We build 10,000 small servo motors a year, and this part carries each one on its machine and holds the front bearing. Lengths run rearward from the mounting face.
- Machine side: pilot 30 h7, 2.5 high; four M4 screws on a 46 mm circle, 7 mm heads behind the flange. Frame 40 mm square.
- Motor body: front end at 14, bore 36 H6, M2.5 threads at (10.5, -17.3) and its quarter turns. Nothing may stand proud of the mounting face outside the pilot.
- Bearing 8 x 22 x 7, from 3 to 10, then a 0.2 shim and a 1 mm circlip for a 22 bore.
- Lip seal 8 x 16 x 4, from -2.3 to 1.7.
- A shaft circlip, 14.7 across when spread, passes between seal and bearing.
- Winding begins at 17.9.
- Bearing load: 106 N radial, 39 N axial. IP65 at the body joint.

The bearing, seal, pilot and body spigot must share one axis, so all four are turned on a single A380 die casting. Most of the outside stays as cast, with 0.5° of draft.

The plate is 4.5 thick, and behind it the neck has corner flutes for the M4 heads. The M2.5 screws go in from the front. Their 2.5 high heads lie in notches 2.7 deep that run out to the edge, one to a side, away from the corner holes.

A web with a 15 mm bore separates seal and bearing, and lets the spread circlip through. The bearing sits in a hub 25.8 across, which leaves 1.4 mm round the 23 mm circlip groove. A cored room round the hub saves metal and avoids a thick section.

The spigot is 35.97 across and 3.2 long, ending at 17.2, short of the winding. It has a groove 0.8 deep for a 1 mm O-ring, which is squeezed by 20%.

The model, in CadQuery:

```python
"""Front flange."""

from math import radians, tan
import cadquery as cq

FRAME = 40
FLUTE_AT, FLUTE_R, EDGE_R = 12.6, 3.8, 1  # the corner flutes clear the heads of M4 cap screws
PLATE_T, PLATE_R = 4.5, 2
HOUSING_FROM = 14
PILOT_D, PILOT_H = 30, 2.5  # pilot 30 h7; it and the mounting face stay unpainted
MOUNT_PCD, MOUNT_HOLE = 46, 4.5  # four M4 on PCD 46
DRAFT = 0.5
CORE_DRAFT = 2
LEAD_IN, EDGE_BREAK = 0.3, 0.2
SPIGOT_H, SPIGOT_PLAY = 3.2, 0.03
GROOVE_W = 1.3
GROOVE_H = 0.8
GROOVE_LAND = 1
M2_5_CLEAR = 2.8
TIE_X, TIE_Y = 10.5, 17.3
BODY_SCREWS = [(TIE_X, -TIE_Y), (TIE_Y, TIE_X), (-TIE_X, TIE_Y), (-TIE_Y, -TIE_X)]  # one to a side
NOTCH_W, NOTCH_DEPTH = 5.6, 2.7
FRONT_BEARING, FRONT_BEARING_Z = (8, 22, 7), 3  # 608, located
SEAL = (8, 16, 4)
SEAL_Z = -2.3
SHIM = (16, 22, 0.2)  # DIN 988, chosen from 0.1 to 0.3 to take up the end play
CLIP_T, CLIP_GROOVE_D, CLIP_GROOVE_W = 1, 23, 1.1  # DIN 472 for a 22 mm bore
FLANGE_WEB_D, FLANGE_RELIEF_D, RELIEF_H = 15, 18, 0.5  # the shaft's circlip, spread, passes the web
FLANGE_HUB_D, FLANGE_HUB_TO, FLANGE_ROOM_D, FLANGE_ROOM_FROM = 25.8, 13, 32, 4
SHIM_Z = FRONT_BEARING_Z + FRONT_BEARING[2]
CLIP_Z = SHIM_Z + SHIM[2]
STATOR_D = 36


def section(*points):
    """A half section through (diameter, z) points, revolved about z."""
    return cq.Workplane("XZ").polyline([(d / 2, z) for d, z in points]).close().revolve(360, (0, 0, 0), (0, 1, 0))


def groove(d, z):
    """The section points of an O-ring groove that starts at z in a spigot."""
    return [(d - SPIGOT_PLAY, z), (d - 2 * GROOVE_H, z), (d - 2 * GROOVE_H, z + GROOVE_W), (d - SPIGOT_PLAY, z + GROOVE_W)]


def body_outline(flute_at=FLUTE_AT):
    """The square with four corner flutes."""
    a, b = flute_at, FRAME / 2
    points = [(b, -a), (b, a), (a, a), (a, b), (-a, b), (-a, a), (-b, a), (-b, -a), (-a, -a), (-a, -b), (a, -b), (a, -a), (b, -a)]
    return (
        cq.Sketch()
        .polygon(points)
        .vertices("not (<X or >X or <Y or >Y)")
        .fillet(FLUTE_R)
        .reset()
        .vertices("<X or >X or <Y or >Y")
        .fillet(EDGE_R)
        .reset()
    )


def flange_body():
    """The flange's plate and fluted neck, as they leave the die."""
    plate = cq.Sketch().rect(FRAME, FRAME).vertices().fillet(PLATE_R).reset()
    neck = cq.Workplane("XY").placeSketch(body_outline()).extrude(HOUSING_FROM, taper=DRAFT)
    return neck.union(cq.Workplane("XY").placeSketch(plate).extrude(PLATE_T, taper=DRAFT))


def cored_room(hub_d, hub_to, outer_d, mouth, floor):
    """A cored pocket round a bearing hub, drafted down to its round floor."""
    slope = tan(radians(CORE_DRAFT))
    room = (
        cq.Sketch()
        .polygon([(0, hub_to), (hub_d / 2, hub_to), (hub_d / 2 + (hub_to - floor) * slope, floor),
                  (outer_d / 2 - (mouth - floor) * slope, floor), (outer_d / 2 + slope, mouth + 1), (0, mouth + 1), (0, hub_to)])
        .vertices("<Y")
        .fillet(0.8)
        .reset()
    )
    return cq.Workplane("XZ").placeSketch(room).revolve(360, (0, 0, 0), (0, 1, 0))


spigot, spigot_to = STATOR_D - SPIGOT_PLAY, HOUSING_FROM + SPIGOT_H
seat, web_z = FRONT_BEARING[1], FRONT_BEARING_Z - RELIEF_H
flange = flange_body()

# pilot
flange = flange.union(section((0, 0), (PILOT_D, 0), (PILOT_D, LEAD_IN - PILOT_H), (PILOT_D - 2 * LEAD_IN, -PILOT_H), (0, -PILOT_H)))

# spigot with its O-ring groove
flange = flange.union(section((0, HOUSING_FROM), (spigot, HOUSING_FROM), *groove(STATOR_D, spigot_to - GROOVE_LAND - GROOVE_W),
                              (spigot, spigot_to - LEAD_IN), (spigot - 2 * LEAD_IN, spigot_to), (0, spigot_to)))

# cored room round the bearing hub
flange = flange.cut(cored_room(FLANGE_HUB_D, FLANGE_HUB_TO, FLANGE_ROOM_D, spigot_to, FLANGE_ROOM_FROM))

# seal seat, web, bearing seat and circlip groove
flange = flange.cut(section(
    (0, -PILOT_H), (SEAL[1] + 2 * LEAD_IN, -PILOT_H), (SEAL[1], LEAD_IN - PILOT_H), (SEAL[1], SEAL_Z + SEAL[2]),
    (FLANGE_WEB_D, SEAL_Z + SEAL[2]), (FLANGE_WEB_D, web_z), (FLANGE_RELIEF_D, web_z), (FLANGE_RELIEF_D, FRONT_BEARING_Z),
    (seat, FRONT_BEARING_Z), (seat, CLIP_Z + CLIP_T - CLIP_GROOVE_W), (CLIP_GROOVE_D, CLIP_Z + CLIP_T - CLIP_GROOVE_W),
    (CLIP_GROOVE_D, CLIP_Z + CLIP_T), (seat, CLIP_Z + CLIP_T), (seat, FLANGE_HUB_TO - LEAD_IN), (seat + 2 * LEAD_IN, FLANGE_HUB_TO),
    (0, FLANGE_HUB_TO)))

# mounting holes
flange = flange.cut(cq.Workplane("XY").polarArray(MOUNT_PCD / 2, 45, 360, 4).circle(MOUNT_HOLE / 2).extrude(PLATE_T))

# notches and holes for the body screws
notch = cq.Workplane("XY").center(TIE_X, -TIE_Y - NOTCH_W / 2).slot2D(2 * NOTCH_W, NOTCH_W, 90).extrude(NOTCH_DEPTH)
for i in range(4):
    flange = flange.cut(notch.rotate((0, 0, 0), (0, 0, 1), 90 * i))
flange = flange.cut(cq.Workplane("XY").pushPoints(BODY_SCREWS).circle(M2_5_CLEAR / 2).extrude(HOUSING_FROM))

# broken edges round the mounting face, its notches and its holes
flange = (
    flange.faces("|Z")
    .filter(lambda face: abs(face.Center().z) < LEAD_IN)
    .edges()
    .filter(lambda edge: edge.Center().Length > PILOT_D / 2 + LEAD_IN)
    .chamfer(EDGE_BREAK)
)

result = flange
```
